A tinted goal lens lies on the end rail of a games table. I need the strip that clamps its rear edge and hides the fixing. Take x from the goal's middle, y outward from the rail's playing edge, z from the rail's top.

The lens is 264 wide and 6 high and ends at y = 41. From there a tongue, 259 wide and 1.5 thick, runs on to y = 52.4. It has 3.2 mm holes at x = ±123, y = 46.5, over pilots in the rail for 2.9 x 13 pan-head screws, which should enter the rail by 10.

Someone may sit on the rail, so allow 800 N downward. Hands and sleeves slide over the strip. It is used indoors, and 10,000 are needed a year.

The screws decide the height inside. A 13 mm screw that enters the rail by 10 has its head at z = 3, so 1.5 mm of holder lies over the 1.5 mm tongue. Wells of 7.4 mm seat the heads 6 mm below the top.

The strip is black ABS, 264 long to match the lens, 12.8 wide and 9 high. It stands 3 mm above the lens and takes a sitter's weight first. Its top edges are rounded by 1 mm for sleeves.

It is hollow from below, with walls of about 2 mm, so the top doesn't sink. The wells stand 0.5 mm off the screws' line, towards the middle of the strip, for more even walls.

A rebate 1.5 deep takes the tongue with 0.5 mm to spare behind it. That leaves a 1 mm edge on the rail at the back. If this edge alone carried 800 N over 264 mm, it would see about 3 MPa.

The part in CadQuery (millimetres):

```python
"""Lens holder. Here y = 0 is the strip's middle, 47.5 outward from the rail's playing edge; z = 0 is the rail's top."""

import cadquery as cq
import math

DRAFT = 1
PLAY, FIT = 0.2, 0.5  # clearance of mouldings, and of cut or extruded pieces
GOAL_W = 264
GOAL_LENS = 41
HOLDER_W, HOLDER_H, HOLDER_SCREW, HOLDER_SCREW_Y = 13, 9, 123, 46.5
TONGUE_END = HOLDER_SCREW_Y + 5.9  # the lens's tongue runs on past its screws by twice their size
GOAL_T = 2
TONGUE_T = 1.5
HOLDER_Y = GOAL_LENS + HOLDER_W / 2
CLEAR_29 = 3.2
BOTH = (-1, 1)
HOLDER_HOLES = [(x * HOLDER_SCREW, HOLDER_SCREW_Y - HOLDER_Y) for x in BOTH]
HOLDER_WELLS = [(x * HOLDER_SCREW, (HOLDER_SCREW_Y - HOLDER_Y) / 2) for x in BOTH]  # between the screw and the holder's middle, for even walls


def post(d, height, z=0, draft=DRAFT):
    """A round boss or core that rises from z, or hangs from it, with draft."""
    return cq.Solid.makeCone(
        d / 2,
        d / 2 - abs(height) * math.tan(math.radians(draft)),
        abs(height),
        cq.Vector(0, 0, z),
        cq.Vector(0, 0, height),
    )


def at_wells(shape):
    return cq.Workplane("XY").pushPoints(HOLDER_WELLS).eachpoint(lambda loc: shape.moved(loc))


def holder_body():
    outline = cq.Sketch().rect(GOAL_W, HOLDER_W - PLAY).vertices().fillet(2)
    return (
        cq.Workplane("XY")
        .placeSketch(outline)
        .extrude(HOLDER_H, taper=DRAFT)
        .faces(">Z")
        .edges()
        .fillet(1)
        .cut(at_wells(post(7.4, 2 * TONGUE_T - HOLDER_H, HOLDER_H)))
    )


cavity = (
    cq.Workplane("XY")
    .rect(GOAL_W - 4.2, HOLDER_W - 4.2)
    .extrude(HOLDER_H - GOAL_T, taper=DRAFT)
    .cut(at_wells(post(11, -HOLDER_H, HOLDER_H)))
)

# a rebate for the lens's tongue
rebate = (
    cq.Workplane("XY")
    .box(GOAL_W - 4.4, HOLDER_W, TONGUE_T, centered=(True, False, False))
    .translate((0, TONGUE_END + FIT - HOLDER_Y - HOLDER_W, 0))
)

screw_holes = cq.Workplane("XY").pushPoints(HOLDER_HOLES).circle(CLEAR_29 / 2).extrude(HOLDER_H)

result = holder_body().cut(cavity).cut(rebate).cut(screw_holes)
```
